We need the skeleton of a robot hand, 2,000 a year, for indoor use. x points to the palm, y to the little finger, z up; millimetres.

- Wrist plate, z=73.5: M3 at (-10,-13), (-10,11.2), (13,-6), (13,11.2); 2 mm dowels at (3.8,-12.5), (3.8,16.5).
- Knuckle axes (x,y,z,fan): (2.2,-23,175.6,-5°), (-0.2,-4.5,180,0°), (2.2,13.8,176,5°), (2.2,31.5,171,10°). Each bracket seats 1.1 behind its axis: M2 at ±4.6, 14 down; dowels 12.2 and 18.2 down.
- Finger servos, 10.8 wide, run 6.5 behind the axes and stand 86.5 down (M2, 83.5 down), pushing up to 250 N each. The second's lead leaves through its seat.
- Thumb shaft at (11.5,-13.5): 6 mm bushes, flange faces at z=102±17.5. Its servo's 2 mm tail pin: (11.3,33.1,127.4), 200 N. The servo's case, 10.4 thick, fills z=122.6 to 144.6 and points from this pin to (4.6,-12.3). A dome, 16 in radius, open behind and spanning -87° to 73° from x round the shaft, swings with it from -46° to 44°, at z=102±13.4.
- Board, x=-13.2: M1.6 at y,z (-11.85,132.5), (17.35,132.5), (2.8,82.6). Servo strap, x=-12.3: (-12.2,140), (18.35,140).
- Palm shell, M2, x=10: (26.8,98), (3.5,153.9; a 1.6 lug between). Back shell, M2: flanks at y=-24.1 and 24.3, x=3.9, z=76.5.

Nearly everything here faces forwards or backwards, so the frame is an A380 die casting drawn along x: a 3 mm plate with posts, arms and ribs on both faces. Only faces that locate something are milled: the foot, the bearing faces and the servo seats. The holes are made in a jig.

The servo seats are shoulders standing out from the plate. A plain one is 8 mm wide and 3.5 mm thick, and 250 N acts 5.4 mm out: 1,350 N mm / 16.3 mm³ = 83 MPa. The second shoulder is forked 3.4 mm wide for the lead and its servo pushes 7.8 mm out, so it is 4.7 mm thick and sees about 115 MPa. The alloy yields near 160 MPa.

Two ribs up the neck reach x = 17.2 and stiffen it from the wrist up, beside the thumb. Ribs between the servos thicken upwards as the gaps widen, and have only 0.6° of draft to fit. The windows have 3°, since die steel shuts on steel there.

CAD program (FreeCAD, mm):

```python
"""Frame. The skeleton: finger servos and board on its back, the thumb's swing drive on its palm side."""

import math
import FreeCAD as App
import Part
from FreeCAD import Vector

DRAFT = 1.0
SLOPE = math.tan(math.radians(DRAFT))
CORE_DRAFT = 3  # in windows, where a die's core shuts on its cavity
FAR = 60
PITCH = {1.6: 0.35, 2: 0.4, 2.5: 0.45, 3: 0.5, 4: 0.7, 7: 0.5}
DOWEL_TIGHT = 1.99
LEAD_IN = 0.25
WRIST_Z = 66
WRIST_H = 7.5
PALM_Z = WRIST_Z + WRIST_H
FOOT_SCREWS_X, FOOT_SCREWS_Y, FOOT_PINS = (-10, 13), ((-13, 11.2), (-6, 11.2)), [(3.8, -12.5), (3.8, 16.5)]  # back, front
FOOT_SCREWS = [(x, y) for x, row in zip(FOOT_SCREWS_X, FOOT_SCREWS_Y) for y in row]
PALM = [(PALM_Z, -26.1, 26.1, -27.2, 27, 2.3, 1.75, 7.5),  # widest at the seam
        (80, -26.5, 27, -26, 25.5, 2.3, 1.9, 6.8),
        (88, -29.7, 30.5, -24, 23.2, 2.5, 2.4, 4.5),
        (101, -33.1, 36.5, -22.8, 21.6, 3, 3.3, 4.3),
        (116, -33.5, 40, -21.6, 21.2, 3.7, 3.7, 7.5),
        (133, -33, 41, -20.2, 20.6, 4.2, 3.6, 10.3),
        (150, -31.5, 39.8, -16.2, 18.6, 5, 3.7, 11.5),
        (163, -31, 38.2, -12, 17.6, 8, 4, 11.8),
        (176, -30.8, 37.7, -11.3, 17.4, 8, 4, 11.8)]
NECK_SCREWS = [(-1, 3.9, 76.5), (1, 3.9, 76.5)]
SIDE_PAD = 2.1
POST_SCREWS, POST_X, POST_D = [(26.8, 98), (3.5, 153.9)], 10, 5.4  # driven from behind, beside the servos
COVER_LUG_T = 1.6
FRAME_X, FRAME_T, FOOT_H, FOOT_T, SKID_W, FRAME_PARTING = 1.1, 3, 5.5, 5.5, 6, 0.3
FRAME_WINDOWS = [(-21.5, -1, 119.8, 130.4, 1.5), (-3, 10.5, 122.3, 150.5, 2.5), (-7.3, 0.2, 81, 88.6, 1.5), (-1.8, 3.5, 97, 109, 2.5)]
SWING_SERVO_ROOM, DOME_ROOM = ([(2.3, 9), (4.3, 22.8), (6, 22.8), (6, 9)], 122.6, 145.2), ([(5, -20.4), (-1, -26.2), (5, -26.2)], 89.5, 114.5)  # plan, from z, to z
# start, end: y, z, thickness; crest: its x; ramps: how far from each end it reaches the crest
FRAME_RIBS = [((7.4, 72.9, 3.2), (7.4, 119.5, 2.4), 17.2), ((15, 72.9, 3.2), (15, 119.5, 2.4), 17.2),  # up the neck
              ((-8.5, 118.4, 2.4), (32, 118.4, 2.4), 15), ((-25, 118.2, 2.3), (-18, 118.2, 2.3), 12.6),  # across the waist
              ((-24.4, 117.2, 2.3), (-24.4, 155, 2.3), 12.8, (0, 22)),  # beside the index
              ((-25, 154.4, 2.3), (8.6, 154.4, 2.3), 8), ((7.6, 154.4, 2.3), (31, 148.6, 2.3), 9.8),  # under the knuckles
              ((-1.8, 152, 2.3), (-1.8, 167, 2.3), 7.8, (0, 8)), ((20, 151.3, 2.3), (21.4, 162.4, 2.3), 8, (0, 5)),
              ((-22.05, 85, 2.4), (-26.4, 135, 2.4), -10.5, (0, 10)), ((27.2, 101.5, 2.4), (32.2, 130.6, 2.4), -8, (9, 12)),  # rails on the back, beside the servos
              ((-10.65, 105, 1.1), (-11.6, 126.5, 2.8), -10.5, (12, 0)), ((-11.55, 126, 2.9), (-13.3, 166, 2.9), -10.6, (0, 20)),  # between the servos, up to the brackets
              ((13.55, 104, 1.1), (16.6, 127, 2.8), -10.5, (16, 0)), ((16.55, 126.5, 2.9), (21.2, 161.8, 2.9), -10.6, (0, 12)),
              ((11.5, 77.5, 4.8), (8.3, 87, 4), -7.2), ((-13, 78, 3), (-13, 86.5, 3), -7.2),  # from the skids to the shoulders
              ((9, 84.2, 3.6), (13.5, 84.2, 3.6), -7.2), ((-22.5, 87, 3), (-18, 87.4, 3), -7.2)]  # from shoulder to shoulder, and to the rail
SHOULDER_W, SHOULDER_T, SHOULDER_X, MILL_STOCK = 8, 3.5, -7.5, 0.4
LEAD_WAY, FORKED_SHOULDER_T = 3.4, 4.7  # the middle unit's lead leaves through its shoulder
RIBS = [((-11.85, 132.5), (-12.2, 140)), ((17.35, 132.5), (18.35, 140))]  # board screw, strap screw
RIB_W = 3.5
BOARD_X = -13.2
BOARD_POST = (2.8, 82.6)
FINGERS = [("index", 2.2, -23, 175.6, -5, 0), ("middle", -0.2, -4.5, 180, 0, 180),
           ("ring", 2.2, 13.8, 176, 5, 0), ("little", 2.2, 31.5, 171, 10, 0)]  # name, x, y, z, fan, servo_turn
BRACKET_HALF = 7.8
BRACKET_Z = -9.5
TONGUE_X, TONGUE_Z, TONGUE_SCREW, TONGUE_HALF = (-5.4, -1.1), -20.5, (4.6, -14), 6.6
TONGUE_PINS_Z = (-12.2, -18.2)
SERVO_W = 10.8
SERVO_BACK = 7.8
SERVO_L = 55
SENSOR_L = 6
SERVO_NOSE = -25.5
CLEVIS_D = 5
SWING_AT = (11.5, -13.5, 102)
BEARING_D = 6
BEARING_LIP = 0.8
ARM_IN, ARM_T, ARM_R = 14.5, 3, 5.8
SHAFT_END = ARM_IN + ARM_T + BEARING_LIP + 0.05
SWING_CRANK_T = 4.4
SWING_TAIL = (11.3, 33.1)
SWING_Z = SWING_AT[2] + SHAFT_END + SWING_CRANK_T + CLEVIS_D / 2 + 0.1
X, Y, Z = Vector(1, 0, 0), Vector(0, 1, 0), Vector(0, 0, 1)


def heading(a, b):
    return math.degrees(math.atan2(b[0] - a[0], b[1] - a[1]))


def tilted(x, y, z, angle):
    """A place that is turned about X."""
    return App.Placement(Vector(x, y, z), App.Rotation(X, angle))


def placed(shape, place):
    return shape.transformed(place.toMatrix())


def knuckle(f):
    _, x, y, z, fan, _ = f
    return tilted(x, y, z, -fan)


def spot(place, x=0, y=0, z=0):
    return place.multVec(Vector(x, y, z))


SENSOR_FOOT = SERVO_NOSE - SERVO_L - SENSOR_L
SENSOR_SCREW_Z = SENSOR_FOOT + SENSOR_L / 2
SERVO_BACK_X = FRAME_X - SERVO_W / 2 - SERVO_BACK
STRAP_X = SERVO_BACK_X - 0.2  # the strap only keeps the servos, so all thrust goes through their force cells


def outline(corners):
    """A closed wire through corners (u, v) or (u, v, radius)."""
    points, runs = [Vector(c[0], c[1], 0) for c in corners], []
    for k, (corner, p) in enumerate(zip(corners, points)):
        if len(corner) < 3 or not corner[2]:
            runs.append([p])
            continue
        a, b = (points[k - 1] - p).normalize(), (points[(k + 1) % len(points)] - p).normalize()
        half, r = a.getAngle(b) / 2, corner[2]
        runs.append([p + a * (r / math.tan(half)), p + (a + b).normalize() * (r / math.sin(half) - r), p + b * (r / math.tan(half))])
    edges = []
    for run, after in zip(runs, runs[1:] + runs[:1]):
        if len(run) == 3:
            edges.append(Part.Arc(*run).toShape())
        edges.append(Part.LineSegment(run[-1], after[0]).toShape())
    return Part.Wire(edges)


def inset(corners, d):
    """Counterclockwise corners (u, v), with every side moved inward by d."""
    points, out = [Vector(u, v, 0) for u, v in corners], []
    for before, p, after in zip(points[-1:] + points[:-1], points, points[1:] + points[:1]):
        m, n = Z.cross(p - before).normalize(), Z.cross(after - p).normalize()
        q = p + (m + n) * (d / (1 + m.dot(n)))
        out.append((q.x, q.y))
    return out


def rect(u0, u1, v0, v1, r=0):
    return [(u0, v0, r), (u1, v0, r), (u1, v1, r), (u0, v1, r)]


def side(corners, y=0):
    """A wire in (x, z)."""
    return placed(outline(corners), tilted(0, y, 0, 90))


def front(corners, x=0):
    """A wire in (y, z)."""
    return placed(outline(corners), App.Placement(Vector(x, 0, 0), App.Rotation(Vector(1, 1, 1), 120)))


def across(corners):
    return Part.Face(side(corners, -FAR)).extrude(Y * (2 * FAR))


def upright(corners, z0, z1):
    return Part.Face(outline(corners)).extrude(Z * (z1 - z0)).translated(Z * z0)


def drafted(x0, x1, y0, y1, z0, z1, grow=1, datum=0):
    """A block with draft along X: it has these sizes at x = datum and widens toward +X (grow = -1: narrows)."""
    ends = [(x, grow * SLOPE * (x - datum)) for x in (x0, x1)]
    return Part.makeLoft([front(rect(y0 - d, y1 + d, z0 - d, z1 + d), x) for x, d in ends], True, True)


def peg(start, along, d, length):
    """A round boss that narrows by its draft."""
    return Part.makeCone(d / 2, d / 2 - length * SLOPE, length, Vector(*start), along)


def tap_drill(d, depth):
    """Diameter and depth of the hole under a thread."""
    return round(d - PITCH[d], 2), round(depth + 2 * PITCH[d], 2)


def bore(kind, at, along, d, depth, sink=0):
    """The room of a hole; kind: drill, ream or tap."""
    core_d, core_depth = tap_drill(d, depth) if kind == "tap" else (d, depth)
    mouth = [(sink / 2 + 1, -1), (d / 2, (sink - d) / 2)] if sink else [(d / 2, 0)]
    core = [(core_d / 2, depth), (core_d / 2, core_depth)] if kind == "tap" else []
    section = [(0, mouth[0][1]), *mouth, (d / 2, depth), *core, (0, core_depth + 0.3 * core_d)]
    room = Part.Face(side(section)).revolve(Vector(0, 0, 0), Z, 360)
    return placed(room, App.Placement(Vector(*at), App.Rotation(Z, along)))


def pin_seat(start, along, depth, d=DOWEL_TIGHT):
    """A reamed hole with a lead-in; start lies on the face."""
    return bore("ream", start, along, d, depth, round(d + 2 * LEAD_IN, 1))


def even(rows, count, sizes):
    """Rows at even steps, on curves that pass through the given ones and never overshoot them."""
    steps = [math.hypot(b[0] - a[0], max(abs(v - u) for u, v in zip(a[1:sizes], b[1:sizes]))) for a, b in zip(rows, rows[1:])]
    rates = [[(v - u) / h for u, v in zip(a, b)] for a, b, h in zip(rows, rows[1:], steps)]
    slopes = [rates[0], *([2 * p * q / (p + q) if p * q > 0 else 0 for p, q in zip(a, b)] for a, b in zip(rates, rates[1:])), rates[-1]]
    out = []
    for i in range(count):
        s, k = i * sum(steps) / (count - 1), 0
        while k < len(steps) - 1 and s > steps[k]:
            s, k = s - steps[k], k + 1
        t, h = s / steps[k], steps[k]
        out.append([(1 + 2 * t) * (1 - t) ** 2 * a + t * (1 - t) ** 2 * h * p + t * t * (3 - 2 * t) * b + t * t * (t - 1) * h * q
                    for a, b, p, q in zip(rows[k], rows[k + 1], slopes[k], slopes[k + 1])])
    return out


PALM_ROWS = even(PALM, 30, 5)


def palm_row(z):
    k = sum(r[0] <= z for r in PALM_ROWS)
    a, b = PALM_ROWS[k - 1], PALM_ROWS[k]
    return [u + (v - u) * (z - a[0]) / (b[0] - a[0]) for u, v in zip(a, b)]


def flank(s, z):
    """The y of the palm's thumb side (s = -1) or little side (s = 1)."""
    return round(palm_row(z)[1 if s < 0 else 2], 1)


def tongue_screws():
    return [spot(knuckle(f), TONGUE_X[1], s * TONGUE_SCREW[0], TONGUE_SCREW[1]) for f in FINGERS for s in (-1, 1)]


def sensor_screws():
    return [spot(knuckle(f), z=SENSOR_SCREW_Z) for f in FINGERS]


def tongue_pins():
    return [spot(knuckle(f), TONGUE_X[1], 0, z) for f in FINGERS for z in TONGUE_PINS_Z]


FRAME_HOLES = [*(bore("tap", p, X, 2, 6.4) for p in tongue_screws()),
               *(pin_seat(p, X, 4) for p in tongue_pins()),
               *(bore("tap", (FRAME_X, p.y, p.z), X, 2, 4) for p in sensor_screws()),
               *(bore("tap", (BOARD_X, *p), X, 1.6, 3.8) for p in (RIBS[0][0], RIBS[1][0], BOARD_POST)),
               *(bore("tap", (STRAP_X, *strap), X, 1.6, 3.8) for _, strap in RIBS),
               *(bore("drill", (FRAME_X, *p), X, 2.2, POST_X) for p in POST_SCREWS),
               *(bore("tap", (x, y, PALM_Z), Z, 3, FOOT_H + 1) for x, y in FOOT_SCREWS),
               *(pin_seat((x, y, PALM_Z), Z, 3) for x, y in FOOT_PINS),
               *(bore("tap", (x, flank(s, z) - s * (SIDE_PAD - 0.2), z), Y * -s, 2, 4.4) for s, x, z in NECK_SCREWS),
               pin_seat((*SWING_TAIL, SWING_Z + 4.9), Z * -1, 10.6),
               bore("ream", Vector(*SWING_AT) - Z * (SHAFT_END + 0.4), Z, BEARING_D, 2 * SHAFT_END + 0.6)]


def knuckle_line(drop, half=BRACKET_HALF + 0.3):
    """The stepped line under the four brackets, from the thumb side on, in (y, z)."""
    return [(p.y, p.z) for f in FINGERS for s in (-1, 1) for p in [spot(knuckle(f), 0, s * half, BRACKET_Z - drop)]]


def frame_rib(start, end, crest, ramps=(0, 0)):
    """A stiffening rib; those on the back stand between the servos, and thicken as the gap widens."""
    (*a, thick0), (*b, thick1), (rise, fall) = start, end, ramps
    length, parting = math.dist(a, b), FRAME_X + FRAME_PARTING
    root, slope = (FRAME_X + FRAME_T, SLOPE) if crest > 0 else (FRAME_X, 0.6 * SLOPE)
    sections = [front([(d - thick0 / 2, d), (thick0 / 2 - d, d), (thick1 / 2 - d, length - d), (d - thick1 / 2, length - d)], x)
                for x, d in ((parting, 0), (crest, slope * abs(crest - parting)))]
    blade = Part.makeLoft(sections, True, True)
    for run, tip, inward in ((rise, 0, 1), (fall, length, -1)):
        if run:
            blade = blade.cut(across([(root, tip), (2 * crest - root, tip + 2 * inward * run), (2 * crest - root, tip - inward), (root, tip - inward)]))
    return placed(blade, tilted(0, *a, -heading(a, b)))


def frame_room(corners, z0, z1):
    """A recess in the frame's palm side, with draft on both ends."""
    return upright(corners, z0 - 1, z1 + 1).common(drafted(-2, 8, -FAR, FAR, z0, z1, CORE_DRAFT / DRAFT, FRAME_X))


def servo_foot(f):
    """Where a finger's force cell ends, in the plane x = 0."""
    _, _, y, z, fan, _ = f
    return tilted(0, y, z, -fan) * App.Placement(Vector(0, 0, SENSOR_FOOT), App.Rotation())


sx, sy, sz = SWING_AT
face, parting = FRAME_X + FRAME_T, FRAME_X + FRAME_PARTING
foot = [flank(s, z) - s * (SIDE_PAD + 0.1) for s, _, z in NECK_SCREWS]
inner = knuckle_line(0.1, TONGUE_HALF)
edge = [(23, PALM_Z + 1), (23.5, 82), (29.8, 96), (29.8, 112), (33.6, 120), (33.6, 133), (32.4, 134), (32.4, 151.8), (35.1, 152.2),
        inner[-1], *knuckle_line(0.1)[-2:0:-1], inner[0], (-28, 156), (-26, 153), (-26, 142), (-27.8, 136), (-23.4, 85), (-22.5, PALM_Z + 1)]
frame = Part.makeLoft([front(edge, FRAME_X), front(inset(edge, FRAME_T * SLOPE), face)], True, True)
grown = FRAME_T * math.tan(math.radians(CORE_DRAFT))
for u0, u1, v0, v1, r in FRAME_WINDOWS:
    mouth = rect(u0 - grown, u1 + grown, v0 - grown, v1 + grown, r + grown)
    for x in (parting - FRAME_T, parting + FRAME_T):
        frame = frame.cut(Part.makeLoft([front(rect(u0, u1, v0, v1, r), parting), front(mouth, x)], True, True))
frame = frame.fuse(drafted(FRAME_X, FRAME_X + FOOT_T, *foot, PALM_Z - 1, PALM_Z + FOOT_H, -1, NECK_SCREWS[0][1]))
for x, y in FOOT_SCREWS:  # skids spread the foot screws
    grow = math.copysign(1, parting - x)
    frame = frame.fuse(drafted(*sorted((parting, x - grow * SKID_W / 2)), y - SKID_W / 2, y + SKID_W / 2, PALM_Z - 0.8, PALM_Z + FOOT_H - 0.2, grow, parting))
for rib in FRAME_RIBS:
    frame = frame.fuse(frame_rib(*rib))
for f in FINGERS:  # shoulders take the servos' thrust; their faces are milled
    servo_turn = f[-1]
    shoulder = drafted(SHOULDER_X, FRAME_X, -SHOULDER_W / 2, SHOULDER_W / 2, -FORKED_SHOULDER_T if servo_turn else -SHOULDER_T, MILL_STOCK, 1, FRAME_X)
    if servo_turn:
        shoulder = shoulder.cut(drafted(SHOULDER_X - 1, FRAME_X + 1, -LEAD_WAY / 2, LEAD_WAY / 2, -FAR, FAR, -1, FRAME_X))
    shoulder = shoulder.cut(across([(SHOULDER_X - 1, -1.5), (SHOULDER_X + 1.5, 1), (SHOULDER_X - 1, 1)]))
    shoulder = shoulder.cut(across(rect(-FAR, FAR, 0, 1)))
    frame = frame.fuse(placed(shoulder, servo_foot(f)))
frame = frame.removeSplitter()
for room in (SWING_SERVO_ROOM, DOME_ROOM):
    frame = frame.cut(frame_room(*room))
for s in (-1, 1):  # arms for the swing bearings, lugs for the swing servo's tail
    z = sz + s * (ARM_IN + ARM_T / 2)
    arm = upright([(FRAME_X, sy - ARM_R - 0.2), (sx + ARM_R, sy - ARM_R + 0.1, 5.5), (sx + ARM_R, sy + ARM_R - 0.1, 5.5), (FRAME_X, sy + ARM_R + 0.2)], z - 3, z + 3)
    frame = frame.fuse(arm.common(drafted(0, 20, -FAR, FAR, z - ARM_T / 2 - 0.4 * (s < 0), z + ARM_T / 2 + 0.4 * (s > 0), -1, sx)))
    z, (tx, ty) = SWING_Z + s * 3.8, SWING_TAIL
    lug = upright([(FRAME_X, ty - 3), (tx + 2.7, ty - 2.7, 2.6), (tx + 2.7, ty + 2.7, 2.6), (FRAME_X, ty + 3)], z - 2, z + 2)
    frame = frame.fuse(lug.common(drafted(0, 20, -FAR, FAR, z - 1.1, z + 1.1, -1, tx)))
for p, top in zip(POST_SCREWS, (POST_X, POST_X - COVER_LUG_T)):
    frame = frame.fuse(peg((face, *p), X, POST_D, top - face))
frame = frame.fuse(peg((FRAME_X, *BOARD_POST), X * -1, 4.6, FRAME_X - BOARD_X))
for board, strap in RIBS:  # between the servos: they carry the strap and the board
    along = tilted(0, *board, -heading(board, strap))
    frame = frame.fuse(placed(drafted(STRAP_X, FRAME_X, -RIB_W / 2, RIB_W / 2, -2, math.dist(board, strap) + 2.2, 0.6, FRAME_X), along))
    frame = frame.fuse(placed(drafted(BOARD_X, FRAME_X, -RIB_W / 2, RIB_W / 2, -2, 2, 0.6, FRAME_X), along))
set_back = FRAME_X - FINGERS[1][1]  # the middle finger stands further back, on a pad
frame = frame.fuse(placed(drafted(TONGUE_X[1], set_back, -6.9, 6.9, TONGUE_Z, BRACKET_Z - 0.1, 1, set_back), knuckle(FINGERS[1])))
frame = frame.removeSplitter()
frame = frame.cut(upright(rect(-FAR, FAR, -FAR, FAR), PALM_Z - 2, PALM_Z))
for s in (-1, 1):  # milled faces under the bearings' flanges
    z = sz + s * (ARM_IN + ARM_T)
    frame = frame.cut(upright(rect(sx - ARM_R, 20, sy - 7, sy + 7), z, z + s))
for hole in FRAME_HOLES:
    frame = frame.cut(hole)

result = frame.removeSplitter()
Part.show(result)
```
